The last axis of a robot's wrist turns its tool through a hollow reducer, and this gear drives the reducer's input. The input is a tube 96 mm outside and 64 mm inside, with six M6 threads on an 80 mm circle in its end. A sleeve of 60 mm, which turns with the tool, passes up the middle. The driving pinion has 23 teeth of module 2, stands 92 mm from the axis and brings up to 55 N m. The gear turns at up to 945 rpm in grease, in a cast room of 88 mm radius that leaves 24 mm above the tube's end. Backlash shows at the tool. The yearly number is 120.

A 92 mm centre distance with 23 teeth of module 2 leaves 69 teeth, so the ratio is 3:1. The gear is a ring: turned, hobbed and case-hardened in 16MnCr5, for hard flanks on a tough core.

At 165 N m the teeth carry 165 / 0.069 = 2.4 kN. On a 20 mm face that is roughly 130 MPa at the root, which is easy for this steel.

A recess 96 mm wide and 4 mm deep fits over the tube and centres the gear. It is ground after hardening, because any runout there would become backlash. Above it 16 mm of metal are left under the six M6 screws, which drive by friction.

The bore is 64 mm, flush with the tube and 2 mm clear of the sleeve all round. The tips reach 71 mm, well inside the room.

CAD program (CadQuery, mm):

```python
"""Flange wheel."""

import math
import cadquery as cq

SIDES = (-1, 1)  # near and far
CLEARANCE = {3: 3.4, 4: 4.5, 5: 5.5, 6: 6.6, 8: 9, 10: 11, 12: 13.5, 16: 17.5, 20: 22}


def polar(radius, angle):
    return radius * math.cos(math.radians(angle)), radius * math.sin(math.radians(angle))


module, teeth, width = 2, 69, 20
BACKLASH = 0.1


def tip_radius(module, teeth):
    return module * (teeth + 2) / 2


bore, shaft, recess = 64, 96, 4
screw_circle, screws, screw = 40, 6, 6


def wheel_blank():
    tip = tip_radius(module, teeth)
    return (
        cq.Workplane("XZ")
        .polyline([
            (tip, 0),
            (tip, width),
            (bore / 2, width),
            (bore / 2, recess),
            (shaft / 2, recess),
            (shaft / 2, 0.5),
            (shaft / 2 + 0.5, 0),
        ])
        .close()
        .revolve(360, (0, 0, 0), (0, 1, 0))
    )


def tooth_gaps(module, teeth, width):
    """The gaps between involute teeth of 20 degrees; a tooth stands on +x."""
    pitch_r = module * teeth / 2
    base, root, tip = pitch_r * math.cos(math.radians(20)), pitch_r - 1.25 * module, tip_radius(module, teeth) + 0.5

    def involute(r):
        t = math.acos(base / r)
        return math.degrees(math.tan(t) - t)

    def half_gap(r):
        return 90 / teeth + math.degrees(BACKLASH / 2 / pitch_r) - involute(pitch_r) + involute(r)

    radii = [root + (tip - root) * k / 4 for k in range(5)]
    near, far = [[polar(r, s * half_gap(r)) for r in radii] for s in SIDES]
    gap = (
        cq.Workplane("XY", origin=(0, 0, -1))
        .spline(near)
        .lineTo(*far[-1])
        .spline(far[::-1])
        .close()
        .extrude(width + 2)
        .val()
    )
    return (
        cq.Workplane("XY")
        .polarArray(0, 180 / teeth, 360, teeth)
        .eachpoint(lambda loc: gap.moved(loc))
    )


wheel = wheel_blank().cut(tooth_gaps(module, teeth, width))
wheel = (
    wheel.faces(">Z")
    .workplane(origin=(0, 0, 0))
    .polarArray(screw_circle, 0, 360, screws)
    .hole(CLEARANCE[screw])
)

result = wheel
```
